A loudspeaker's closed chamber leaks and buzzes if its lead passes through an open hole. This part closes that hole round the lead.

- Hole: 7.6 mm across, in a flat plastic wall 1.6 mm thick.
- Lead: two round cores, each 0.9 mm across, side by side with their centres 1.1 mm apart. They can be threaded before their plug is fitted.
- It is pushed in by hand from outside the chamber and must stay put when the lead is tugged lightly.
- Flat wall round the hole: 11 mm across on both faces.
- Air-tight enough for speech and music; no rattle.
- Indoor temperatures.
- The product uses one, so 30,000 a year.

Sealing a hole and two wires at once calls for a soft part with a slight squeeze everywhere. Silicone does this and stays soft, so I press it in a mould parted along its axis, with two pins for the cores.

The waist is 7.7 mm across in the 7.6 mm hole and as long as the wall is thick. The core holes are 0.8 mm for 0.9 mm cores, so they seal and grip the lead. The cores must be threaded first, because no plug would follow them.

A flange outside, 9.5 mm across and 0.8 thick, stops the grommet when it is pushed home. Inside, a smaller lip of 8.7 mm catches 0.55 mm behind the hole's edge. Its end is tapered to 7.3 mm, so it finds the hole and folds through. Both fit on the 11 mm flat.

The model, in CadQuery:

```python
"""Grommet."""

import cadquery as cq

thin = 1.6

grommet_d = 7.6
grommet_lip = 0.8
speaker_lead_d = 0.9

r = grommet_d / 2 + 0.05

result = (
    cq.Workplane("XZ")
    .polyline([
        (0, -thin - grommet_lip),
        (r - 0.2, -thin - grommet_lip),
        (r + 0.5, -thin - 0.3),
        (r + 0.5, -thin),
        (r, -thin),
        (r, 0),
        (r + 0.9, 0),
        (r + 0.9, grommet_lip),
        (0, grommet_lip),
    ])
    .close()
    .revolve(360, (0, 0, 0), (0, 1, 0))
    .faces(">Z")
    .workplane(origin=(0, 0, 0))
    .pushPoints([(0, side * 0.6 * speaker_lead_d) for side in (-1, 1)])
    .hole(speaker_lead_d - 0.1)
)
```
